The housing of a small servo motor holds its stator and joins its two ends; it must pass 2 N m and some 50 W of heat, keep out oil mist and stay within 60 mm diameter. From its rear face it meets a steel stator of 48.9 mm (end rings 48.4), inserted from the rear and ending at 194 mm, bonded with epoxy cured at 130 °C and keyed by a 2 mm pin at 43 mm, 315 degrees; a rear spigot of 50.96 mm for 7 mm, then 48.9 to 19 mm, with a 49.6 mm O-ring at 14 mm and four M2.5 tapped holes at 4.3 mm, 45 degrees and every 90; and at 215 mm a front spigot, 13 mm long, with a 48.96 mm pilot and O-ring for 5 mm, then M48 x 1. We need 400 a year.

Heat has to leave through this wall, so I turn it from 6061-T6 tube, which conducts well and weighs a third of steel. At 56 mm outside it leaves 3.5 mm of wall over the stator.

The 49.0 mm bore gives the stator 0.05 mm all round for epoxy. Aluminium shrinks more than steel as it cools from the cure, so the bond ends up squeezed and not pulled. A step down to 47 mm at 194 mm stops the front end ring.

The first 7 mm are bored to 51 mm. The rear O-ring then passes the countersunk screw holes 0.7 mm clear, and an 18 degree ramp squeezes it into the 49 mm bore. At the front, a flared mouth leads the other O-ring into its pilot, and a relief groove ends the M48 x 1 thread. A 2 mm cross hole takes the stator's pin.

The model, in OpenSCAD:

```openscad
// Motor tube.

$fn = 192;
eps = 0.01;

BODY_D = 56;
AXIS_Z = BODY_D / 2;
X_TUBE = 50;
X_BAND = 265;
SEAM = 0.2;
JOINT_D = 48;
JOINT_PITCH = 1;
PILOT_D = 49;
SOCKET_PILOT_L = 6;
SOCKET_L = 16.5;
SOCKET_RELIEF_D = 48.4;
SOCKET_RELIEF_W = 2.5;
MOUTH_FLARE = 0.9;  // ISO 3601-2: an O-ring is led in at 20 degrees
MOUTH_L = 1.2;
X_STACK = 90;
STACK_L = 150;
LAMINATION = [39, 48.9, 0.5];
STATOR_BORE = LAMINATION[1] + 0.1;  // the stator slides in cold, in epoxy; cured at 130 C, the bond is never in tension
STATOR_PIN_D = 2;  // clocks the stator's leads, and keys it
STATOR_PIN_L = 5;
STATOR_PIN_ANGLE = 315;
X_STATOR_PIN = X_STACK + 3;
END_RING = [39, 48.4, 4];  // with the insulating paper tube that lines the stator's stack, 4 of creepage from winding to stack: IEC 60664-1 asks 3.2 at 320 V
M25_CLEAR = 2.9;
X_TUBE_SCREW = 54.3;
TUBE_SCREW_ANGLES = [45, 135, 225, 315];
TUBE_SCREW_HEAD = 5.6;
TUBE_SCREW_SUNK = 0.15;
TUBE_SCREW_HOLE_L = 4;
REAR_PILOT_D = 51;  // the O-ring passes 0.7 clear of the screws' holes, and a ramp of 18 degrees squeezes it
REAR_PILOT_L = 7;
RAMP_L = 3;
REAR_CHAMFER = 0.3;

TUBE_L = X_BAND - X_TUBE;
STATOR_SEAT = X_STACK + STACK_L + END_RING[2] - X_TUBE;
TUBE_LAND_D = JOINT_D - JOINT_PITCH;

// The (diameter, z) points round the half section
TUBE_OUT = [
    [BODY_D, 0],
    [BODY_D, TUBE_L - SEAM],
    [BODY_D - 2 * SEAM, TUBE_L]
];
TUBE_SOCKET = [
    [PILOT_D + MOUTH_FLARE, TUBE_L],
    [PILOT_D, TUBE_L - MOUTH_L],
    [PILOT_D, TUBE_L - SOCKET_PILOT_L],
    [JOINT_D, TUBE_L - SOCKET_PILOT_L],
    [JOINT_D, TUBE_L - SOCKET_L + SOCKET_RELIEF_W],
    [SOCKET_RELIEF_D, TUBE_L - SOCKET_L + SOCKET_RELIEF_W],
    [SOCKET_RELIEF_D, TUBE_L - SOCKET_L]
];
TUBE_BORE = [
    [TUBE_LAND_D, TUBE_L - SOCKET_L],
    [TUBE_LAND_D, STATOR_SEAT],
    [STATOR_BORE, STATOR_SEAT],
    [STATOR_BORE, REAR_PILOT_L + RAMP_L],
    [REAR_PILOT_D, REAR_PILOT_L],
    [REAR_PILOT_D, REAR_CHAMFER],
    [REAR_PILOT_D + 2 * REAR_CHAMFER, 0]
];

module half_section() {
    polygon([for (p = concat(TUBE_OUT, TUBE_SOCKET, TUBE_BORE)) [p[0] / 2, p[1]]]);
}

// A place on a round piece, with its Z pointing outward.
module radial(z, angle, radius) {
    rotate([0, 0, angle])
        translate([radius, 0, z])
            rotate([0, 90, 0])
                children();
}

// A 90 degree countersunk hole, down from z = 0
module countersunk_hole(r, head_r, depth) {
    rotate_extrude()
        polygon([
            [0, -depth],
            [r, -depth],
            [r, r - head_r],
            [head_r, 0],
            [head_r, eps],
            [0, eps]
        ]);
}

module tube() {
    difference() {
        rotate_extrude()
            half_section();

        for (angle = TUBE_SCREW_ANGLES)
            radial(X_TUBE_SCREW - X_TUBE, angle, AXIS_Z)
                countersunk_hole(M25_CLEAR / 2, TUBE_SCREW_HEAD / 2 + TUBE_SCREW_SUNK, TUBE_SCREW_HOLE_L);

        radial(X_STATOR_PIN - X_TUBE, STATOR_PIN_ANGLE, AXIS_Z)
            translate([0, 0, -STATOR_PIN_L])
                cylinder(d = STATOR_PIN_D, h = STATOR_PIN_L + eps);
    }
}

tube();
```
